- Carries a glue syringe by its nose and centres its needle.
- Datum: barrel axis; lower end of the holder plate.
- Syringe: the nose is a 90 degree cone, 16 mm wide at the datum and 10 mm wide 3 below it. A 10 mm collar continues to 9 below. The needle, 6 mm at its widest, ends 26 below. All of it goes in from above.
- Holder plate: above the datum, 37 to 45 behind the axis, with M3 threads in its lower end, 6 to each side and 41 behind.
- Flat work lies under the needle, which may lean 45 degrees about a point 9 above the datum. The holder's hinge itself goes on to 75 degrees.
- Load: 24 N downward on the axis.
- Wet glue and cleaner; yearly need 400.

A plain hole would let the needle wander by its clearance. I give the nose a matching 90 degree seat, 16 wide at the top, so the syringe's weight centres it. Below the seat a bore of 10.1 passes the collar and needle.

The piece is milled from 6061-T6 plate. It is 10 thick, which covers the collar and sinks the screw heads. It is only 20 wide: when the needle leans 45 degrees, the lower corner is 20.5 below the turning point and the tip 24.7, so the needle still reaches flat work first. Past 58 degrees the corner comes first: at the hinge's full 75 it is 14.6 below and the tip only 9.1. Over flat work the lean must therefore stay under 58 degrees. The front corners are cut by 5.

The load pries at the screws. From the plate's rear edge it acts at 45 and the screws at 4, so 24 N becomes 270 N, or 135 N for each M3 screw.

The part in CadQuery (millimetres):

```python
"""Holder rest. The barrel's axis stands at x = 45, y = -97; the holder plate's lower end is at z = -106. The front is toward -y."""

import cadquery as cq

CLEAR = {3: 3.4, 4: 4.5, 5: 5.5, 6: 6.6, 8: 9.0}
COUNTERBORE = {3: (6.5, 3.2), 4: (8.0, 4.4), 5: (10.0, 5.4)}  # diameter, depth
HUB_FRONT = -33
HANGER_T = 6
ARC_T = 5
ARC_Y = HUB_FRONT - HANGER_T - ARC_T
PIVOT_X = 45
HOLDER_T = 8
HOLDER_Z = -106
HOLDER_FOOT = 10
SWING_Y, HOLDER_Y = ARC_Y - HOLDER_T, ARC_Y - 2 * HOLDER_T
REST_T = 10
BARREL_Y = -97
REST_BORE = 10.1
REST_CONE = 16  # a seat of 90 degrees centres the barrel's nose
REST_HOLES = [(-6, 0), (6, 0)]  # from the middle of the holder plate

front = BARREL_Y - HOLDER_FOOT

rest = (
    cq.Workplane("XY", origin=(PIVOT_X, front, HOLDER_Z - REST_T))
    .box(2 * HOLDER_FOOT, SWING_Y - front, REST_T, centered=(True, False, False))
    .edges("|Z and <Y")
    .chamfer(5)
)

rest = (
    rest.faces(">Z")
    .workplane(origin=(PIVOT_X, BARREL_Y, HOLDER_Z))
    .cskHole(REST_BORE, REST_CONE, 90)
)

rest = (
    rest.faces("<Z")
    .workplane(origin=(PIVOT_X, HOLDER_Y + HOLDER_T / 2, HOLDER_Z - REST_T))
    .pushPoints(REST_HOLES)
    .cboreHole(CLEAR[3], *COUNTERBORE[3])
)

result = rest
```
